The vacuum manifold of a lifting frame needs a mount between two parallel square tubes. The tubes are 60.3 mm wide, their tops are level, and their inner faces are 179.4 mm apart. Take as datum a point midway between them at that level, with x across the gap and y along the tubes. The manifold is 110 mm long across the gap and 38 mm wide, centred at (30, 10), and comes with two M5 screws from above at (20, −3) and (40, 23). A hose saddle takes one M6 screw at (−74, −20). Together they weigh about 1 kg, and someone may tug the hose with 100 N. The underside is out of reach when the frame rests on a box, so everything is fitted from above. One per frame, 500 a year.

A flat strip laid across both tubes is the simplest bridge. At 210 mm long it rests 15 mm on each tube, enough for a weld along the edges. At 60 mm wide it runs from −30 to +30 mm in y, so it supports the manifold's full width, which ends at 29 mm, and leaves 10 mm from the saddle's screw to the edge.

With no nuts below, the threads must be in the plate, and they set its thickness. At 6.35 mm, M5 gets nearly eight turns and M6 more than six. Strength follows easily: a 100 N tug in mid-span gives 4.5 N m on a section modulus of 403 mm³, or 11 MPa.

The outline is laser cut from S235. The three holes are drilled and tapped, since a laser-hardened edge is hard on taps. The strip is welded to the tubes and coated with the frame.

CAD program (build123d, mm):

```python
"""Valve plate."""

from build123d import *

X, Y, Z = Vector(1, 0, 0), Vector(0, 1, 0), Vector(0, 0, 1)
UP, DOWN = (Align.CENTER, Align.CENTER, Align.MIN), (Align.CENTER, Align.CENTER, Align.MAX)


def shifted(spots, about):
    return [(about[0] + x, about[1] + y) for x, y in spots]


THIN_PLATE = 6.35
SADDLE_SCREW = 22
VALVE_PLATE = (210, 60)
VALVE_PLATE_Y = 160
TOOL_SADDLE = (-74, 118)
MANIFOLD_AT = (30, 170)
MANIFOLD_SCREWS = [(-10, -13), (10, 13)]


def at(x, y, z, way=Z, across=None):
    """A place whose z axis points that way."""
    way = Vector(way)
    return Location(Plane((x, y, z), across or (Y if abs(way.X) > 0.99 else X - way * way.X), way))


def drill(places, d, depth):
    with Locations(*places):
        Cylinder(d / 2, abs(depth), align=DOWN if depth > 0 else UP, mode=Mode.SUBTRACT)


def on_z(z, spots=((0, 0),), way=Z, about=(0, 0)):
    return [at(about[0] + x, about[1] + y, z, way) for x, y in spots]


def rounded(size, radius, plane=Plane.XY):
    with BuildSketch(plane) as sketch:
        RectangleRounded(*size[:2], radius)
    return sketch.sketch


def flat_plate(size, thickness, corner, *patterns):
    """A cut plate on z = 0 with patterns of holes (spots, diameter)."""
    with BuildPart() as plate:
        extrude(rounded(size, corner), thickness)
        for spots, d in patterns:
            drill(on_z(thickness, spots), d, thickness)
    return plate.part


result = flat_plate(VALVE_PLATE, THIN_PLATE, 5, (shifted(MANIFOLD_SCREWS, (MANIFOLD_AT[0], MANIFOLD_AT[1] - VALVE_PLATE_Y)), 5), (shifted([TOOL_SADDLE], (0, SADDLE_SCREW - VALVE_PLATE_Y)), 6))
```
